The robot's cameras, lamp and electronics should be fitted on the bench and slid into the camera head from behind as one unit. Design its carrier plate; 100 a year.

Places are (x, y) in mm: x rearward from the tilt axis, y to the right of the centre line.

- It rests on two rails 10 wide at y ±45, and on round pads. M4 screws come up from below at (−84, ±45), (−84, ±78) and (120, ±45).
- M3 for units: (20, 37), (20, 67), (−48, −37), (−48, −67), (−32, ±8).
- M4 for units: (36, 14), (108, 14), (4, −58), (56, −58).
- A wiper motor, 26 wide, reaches from the front wall at x −123 back to x −60 and dips into the plate's level.
- The head's leads come up through a 16 mm grommet at (−8, 100), beside the side wall.

The units weigh 0.85 kg together. It stays dry.

Every fixing is a thread in the plate: the units are screwed down from above, and the plate itself is pulled down from below. So I take 4 mm 5052-H32, laser cut and tapped, which gives the M4 screws 4 mm of thread. The units' 0.85 kg is no load for it on two rails.

The plate is 244 mm long and 170 mm wide. It covers the outer pads at y = ±78 mm, yet its edge at 85 mm stays 7 mm clear of the grommet, so the leads can rise beside it and be plugged in from behind.

At the front an open notch, 32 mm wide and reaching back to x = −57 mm, passes the wiper motor with 3 mm all round. Being open, it lets the plate slide forward past a motor that is already mounted.

A rectangular opening, 46 × 50 mm, lies near the middle. The plate stays bare.

CAD program (FreeCAD, mm):

```python
"""Camera sled."""

import FreeCAD as App
import Part
from FreeCAD import Vector

SIDES = (1, -1)

HEAD_FRONT = -130
HEAD_FACE_T = 7
SLED_T = 4
SLED_SCREWS = [(x, s * y) for x, y in ((-84, 45), (-84, 78), (120, 45)) for s in SIDES]
EAR = 12
ZOOM_FEET, SPOT_FEET, WIDE_FEET = [(20, 37), (20, 67)], [(-48, -37), (-48, -67)], [(-32, 8), (-32, -8)]
WIPER_X = HEAD_FRONT + HEAD_FACE_T
VIDEO = (60, 100, 30, 10)
VIDEO_AT = (72, 14)
HEATER = (40, 40, 26, 1)
HEATER_AT = (30, -58)


def holes(points, d, depth):
    return [Part.makeCylinder(d / 2, depth, Vector(x, y, 0)) for x, y in points]


def block(x0, x1, y0, y1, z0, z1, radius):
    box = Part.makeBox(x1 - x0, y1 - y0, z1 - z0, Vector(x0, y0, z0))
    uprights = [e for e in box.Edges if abs(e.Vertexes[0].Z - e.Vertexes[1].Z) > 0.01]
    return box.makeFillet(radius, uprights)


def ears(size, centre=(0, 0)):
    """The two screw holes of a boxed unit."""
    return [(centre[0] + s * (size[0] + EAR) / 2, centre[1]) for s in SIDES]


SLED_FEET = ZOOM_FEET + SPOT_FEET + WIDE_FEET
SLED_EARS = ears(VIDEO, VIDEO_AT) + ears(HEATER, HEATER_AT)

sled = block(-116, 128, -85, 85, 0, SLED_T, 6)
sled = sled.cut(block(-18, 28, -28, 22, 0, SLED_T, 8))
sled = sled.cut(block(WIPER_X, -57, -16, 16, 0, SLED_T, 3))  # clear of the wiper motor
sled = sled.cut(holes(SLED_SCREWS + SLED_EARS, 4, SLED_T))
sled = sled.cut(holes(SLED_FEET, 3, SLED_T))

result = sled
Part.show(result)
```
